A drone's battery stands upright between two cradle sides and is strapped in. On the rebound of a hard landing it could still creep upward and strain its leads. Something has to bridge the sides just above it.

The sides are 1.5 mm thick with inner faces 82 mm apart. Each has a 3.4 mm hole, centred 5 mm above the pack's top, and M3 × 8 screws go in from outside. The pack's leads, 5.5 mm thick, leave its top 9.5 mm to one side of the line between the holes. Their insulation may rub on this part, so a bare conductor is out.

Allow 46 N upward from the pack, which is 3 g on 1.55 kg. Each craft has two packs; that makes 48 pieces a year.

A plain round bar does this, turned from phenolic laminate rod so that a chafed lead finds no metal.

The diameter is 8 mm. That leaves 1 mm above the pack, so the bar doesn't press on it in normal use, and at least 2.7 mm beside the leads. If the whole 46 N acted at mid-span, the bending stress would be 46 × 82/4 on 50 mm³, or 19 MPa. In fact the pack's top spreads the load.

The length is 82 mm, the distance between the sides, so that the screws pull the sides onto square ends and the bar also spaces them. Each end has an M3 thread 8 mm deep, drilled 2 mm further. The screw enters 6.5 mm after passing the side, and so can't bottom. The end edges are broken by 0.3 mm.

The model, in build123d:

```python
"""Stop rod. Between the cradle's sides, over a pack, which it keeps from rising."""

from build123d import *

TAP_DRILL = {3: 2.5, 4: 3.3, 6: 5}
TAP_ROOM = 2  # drilled beyond a blind thread
M3_DEPTH = 7
PACK_Y = 75
LINER_T = 4
LINER_SQUEEZE = 0.5
CRADLE_Y = PACK_Y / 2 + LINER_T - LINER_SQUEEZE
STOP_D = 8
BUSH_EDGE = 0.3
HIGH = (Align.CENTER, Align.CENTER, Align.MAX)


def blind_thread(d, depth):
    """What drill and tap take out of a blind hole that runs down from z = 0."""
    with BuildPart() as hole:
        Cylinder(d / 2, depth, align=HIGH)
        Cylinder(TAP_DRILL[d] / 2, depth + TAP_ROOM, align=HIGH)
    return hole.part


with BuildPart() as rod:
    Cylinder(STOP_D / 2, 2 * CRADLE_Y)
    chamfer(rod.edges().filter_by(GeomType.CIRCLE), BUSH_EDGE)
    with Locations(*[Rot(a, 0, 0) * Pos(0, 0, CRADLE_Y) for a in (0, 180)]):
        add(blind_thread(3, M3_DEPTH + 1), mode=Mode.SUBTRACT)

result = rod.part
```
